This double gear feeds the output of a steering servo: at stall it delivers 0.14 N m while turning on a fixed 0.98 mm pin, greased, between faces at Z 21.65 and Z 25.7 above the servo's underside. It is driven from 6.2 mm away by an 11-tooth pinion, module 0.2, shift +0.5, Z 21.35 to 23.3, whose own wheel passes beneath up to Z 21.35, and it drives a 34-tooth output wheel, module 0.3, shift -0.3, 7.2 mm away at Z 23.45 to 25.55. The side walls are 5.4 mm from its axis, 100,000 a year are wanted, and the shop can neither hob below module 0.3 nor grind so small a bore.

The centre distances fix the teeth: 51 to go with 11 at module 0.2, and 14 to go with 34 at module 0.3.

The pinion pushes with 0.14/0.0021 = 67 N, which on the output wheel's 2.1 mm face means about 1,550 MPa of contact pressure. That calls for a hard skin, so the gear is case-hardened 16MnCr5. The module 0.2 teeth are too fine to hob, so wheel and pinion are metal injection moulded together, which also leaves no joint between them to slip.

The wheel is 1.4 mm thick, from Z 21.7 to 23.1. This leaves 0.35 mm to the wheels that pass above and below, enough for the end float. The pinion runs on to Z 25.6 and covers the whole output wheel.

The 1.0 mm bore is sized before hardening and carries the gear over its full 3.9 mm height. The pinion is shifted outward by 0.3 modules, to match the output wheel.

CAD program (build123d, mm):

```python
"""Third gear; z = 0 is under the wheel, 21.7 above the servo's underside."""

from math import acos, cos, degrees, pi, radians, sin, tan
from typing import NamedTuple
from build123d import *

class Gear(NamedTuple):
    """Involute spur teeth; thinning comes off their thickness, bottom and top are the heights of their faces in the case."""

    module: float
    teeth: int
    shift: float
    thinning: float
    bottom: float
    top: float
    addendum: float = 1

    @property
    def pitch_r(self):
        return self.module * self.teeth / 2

    @property
    def tip_r(self):
        return self.pitch_r + self.module * (self.addendum + self.shift)

    @property
    def root_r(self):
        return self.tip_r - 2.25 * self.module

    @property
    def face(self):
        return self.top - self.bottom


PRESSURE_ANGLE, SHORT_TIP = 20, 0.95
THIRD_WHEEL = Gear(0.2, 51, -0.5, 0.055, 21.7, 23.1)
THIRD_PINION = Gear(0.3, 14, 0.3, 0, THIRD_WHEEL.top, 25.6, SHORT_TIP)
MIDDLE_BORE = 1
BORE_EDGE = 0.05


def level(z):
    return Plane.XY.offset(z)


def polar(r, angle):
    return r * cos(angle), r * sin(angle)


def gear_outline(gear):
    """Involute teeth with fully rounded roots, the first on +X."""
    alpha, step = radians(PRESSURE_ANGLE), 2 * pi / gear.teeth
    base_r = gear.pitch_r * cos(alpha)
    thickness = gear.module * (pi / 2 + 2 * gear.shift * tan(alpha)) - gear.thinning
    involute = lambda a: tan(a) - a
    pressure = lambda r: acos(min(base_r / r, 1))
    half = lambda r: thickness / (2 * gear.pitch_r) + involute(alpha) - involute(pressure(r))
    # One arc joins two neighbouring flanks and touches the root circle
    low_r = gear.root_r + 0.4 * gear.module
    gap = step / 2 - half(low_r)
    foot_r = gear.root_r + low_r * gap * tan(pi / 4 - (gap + pressure(low_r)) / 2)
    radii = [foot_r + (gear.tip_r - foot_r) * k / 4 for k in range(5)]
    with BuildLine(mode=Mode.PRIVATE) as tooth:
        for side in (-1, 1):
            Spline(*[polar(r, side * half(r)) for r in radii])
        ThreePointArc(*[polar(gear.tip_r, side * half(gear.tip_r)) for side in (-1, 0, 1)])
        ThreePointArc(polar(foot_r, half(foot_r)), polar(gear.root_r, step / 2), polar(foot_r, step - half(foot_r)))
    with BuildSketch() as outline:
        make_face([edge.rotate(Axis.Z, degrees(k * step)) for k in range(gear.teeth) for edge in tooth.edges()])
    return outline.sketch


def revolved(profile):
    """A turned body from its (radius, z) corners."""
    with BuildPart() as body:
        with BuildSketch(Plane.XZ):
            Polygon(*profile, align=None)
        revolve(axis=Axis.Z)
    return body.part


def toothed(gear, turn=0, base=0):
    """The teeth at their height over base."""
    with BuildPart() as teeth:
        with BuildSketch(level(gear.bottom - base)):
            add(gear_outline(gear), rotation=turn)
        extrude(amount=gear.face)
    return teeth.part


def pin_bore(d, bottom, top, stock):
    """A through hole with a lead-in at each end; stock is left in it for sizing."""
    mouth_r, r, edge = d / 2 + BORE_EDGE, d / 2 - stock, BORE_EDGE + stock
    return revolved([(0, bottom), (mouth_r, bottom), (r, bottom + edge), (r, top - edge), (mouth_r, top), (0, top)])


stock = 0
wheel = THIRD_WHEEL
pinion = THIRD_PINION
bore = MIDDLE_BORE
stock = stock
turn = 180 / THIRD_PINION.teeth

with BuildPart() as gear:
    add(toothed(wheel, base=wheel.bottom))
    add(toothed(pinion, turn, wheel.bottom))
    add(pin_bore(bore, 0, pinion.top - wheel.bottom, stock), mode=Mode.SUBTRACT)

result = gear.part
```
